This piece edges the top of the first-closing leaf in a pair of outdoor substation doors, and must keep out driving rain. Take the leaf's top hinge-side corner, in the plane of the frame's outer face, as datum. The frame's head rail ends 20 mm below the top edge; the leaf's 50 mm sandwich starts 27.5 mm below it and 2 mm behind the plane. Upright edgings join at both ends, the far one with its outer face at 1,135 mm. The second leaf starts at 1,115 mm, and its edge, 9 mm proud of the plane, shuts over this leaf; its own seal starts at 1,121 mm. A 13 mm wide sponge seal, 10 mm high, must be squeezed to 7 mm against the frame. The same section edges every door and panel, 64 m a housing, and elsewhere holds the hinges' 5.5 mm tapping screws. Yearly need: 200.

At 64 m a housing and 200 housings, nearly 13 km a year pays for a die, so the rail is extruded in 6063, mitred and powder-coated.

One section does three jobs. Its channel is 50 mm wide for the sandwich. Its hollow bead, 27 mm wide and 9 mm proud, laps the head rail by 20 mm; with a 2 mm wall it is 7 mm deep inside, which sets the seal's squeeze. The bead's lip stops 2 mm short of the frame, so the seal touches and the metal doesn't. The back flange is 3 mm thick against 2 mm elsewhere, to give the hinge screws more thread where the section serves as a hinge stile.

Both ends are mitred at 45 degrees. From 1,113.5 mm on, the bead is milled away, or the second leaf's bead would strike it; 1.5 mm remains between them. The seal ends with the bead, 7.5 mm short of the second leaf's, and behind that break lies the 5 mm slot between the head rail and the channel; left open, it would let driving rain in. So a pad of closed-cell EPDM sponge, 7 mm thick, is glued on the channel's upper face from 1,095 to 1,130 mm, once the rail is powder-coated, and the head rail squeezes it to 5 mm. It reaches from the bead's floor to 20 mm behind the frame's plane, and past the bead's end starts at that plane, clear of the second leaf's bead. Two 4.2 mm holes in the front flange take rivets into the outer skin.

CAD program (CadQuery, mm):

```python
"""MV left top rail."""

import cadquery as cq

THROUGH = 6000  # longer than any piece
RIVET_HOLE = 4.2
DEPTH = 2400
CORNER_SHOWN, LAP = 85, 20
EDGE_W, EDGE_T, BEAD_W, BEAD_H, BEAD_R, BEAD_GAP = 45, 2, 27, 9, 6, 2
PANEL_T = 50
BACK_W = 70
BACK_T = 3
LINING_Y = EDGE_T + PANEL_T
BACK_Y = LINING_Y + BACK_T
MEETING_SHOWN, MEETING_GAP = 15, 1.5
RIVET_IN = 38
RAIL_RIVET_IN = 60

# Sketch planes that measure down from the leaf's top edge
SECTION = cq.Plane(origin=(0, 0, 0), xDir=(0, 0, -1), normal=(1, 0, 0))
FRONT = cq.Plane(origin=(0, 0, 0), xDir=(1, 0, 0), normal=(0, 1, 0))


def edging_section():
    """A channel for the sandwich, and a hollow bead that laps the frame and holds the seal: (from the leaf's edge, inward)."""
    t, web = EDGE_T, BEAD_W - EDGE_T
    bend = BEAD_R - BEAD_H
    return (
        cq.Workplane(SECTION)
        .moveTo(0, -BEAD_GAP)
        .lineTo(0, bend)
        .tangentArcPoint((BEAD_R, -BEAD_H), relative=False)
        .lineTo(BEAD_W - BEAD_R, -BEAD_H)
        .tangentArcPoint((BEAD_W, bend), relative=False)
        .lineTo(BEAD_W, 0)
        .lineTo(EDGE_W, 0)
        .lineTo(EDGE_W, t)
        .lineTo(BEAD_W, t)
        .lineTo(BEAD_W, LINING_Y)
        .lineTo(BACK_W, LINING_Y)
        .lineTo(BACK_W, BACK_Y)
        .lineTo(web, BACK_Y)
        .lineTo(web, bend)
        .tangentArcPoint((BEAD_W - BEAD_R, t - BEAD_H), relative=False)
        .lineTo(BEAD_R, t - BEAD_H)
        .tangentArcPoint((t, bend), relative=False)
        .lineTo(t, -BEAD_GAP)
        .close()
    )


def mitres(length, depth):
    """What two 45 degree cuts leave of a length whose long side lies on the first axis."""
    return (
        cq.Workplane(FRONT)
        .polyline([(0, 0), (length, 0), (length - depth, depth), (depth, depth)])
        .close()
        .extrude(THROUGH, both=True)
    )


width = DEPTH / 2 - CORNER_SHOWN
length = width + LAP + BEAD_W - EDGE_T
rail_rivet_xs = RAIL_RIVET_IN, EDGE_W + width - MEETING_SHOWN - RAIL_RIVET_IN

rail = edging_section().extrude(length).intersect(mitres(length, BACK_W))

# room for the other leaf's bead; a sponge pad, glued on after coating, shuts the slot behind this corner
notch_x = width - MEETING_GAP
rail = rail.cut(
    cq.Workplane("XY")
    .box(length - notch_x, BEAD_H, BACK_W, centered=False)
    .translate((notch_x, -BEAD_H, -BACK_W))
)

rivet_holes = (
    cq.Workplane(FRONT)
    .pushPoints([(x, RIVET_IN) for x in rail_rivet_xs])
    .circle(RIVET_HOLE / 2)
    .extrude(EDGE_T)
)

result = rail.cut(rivet_holes)
```
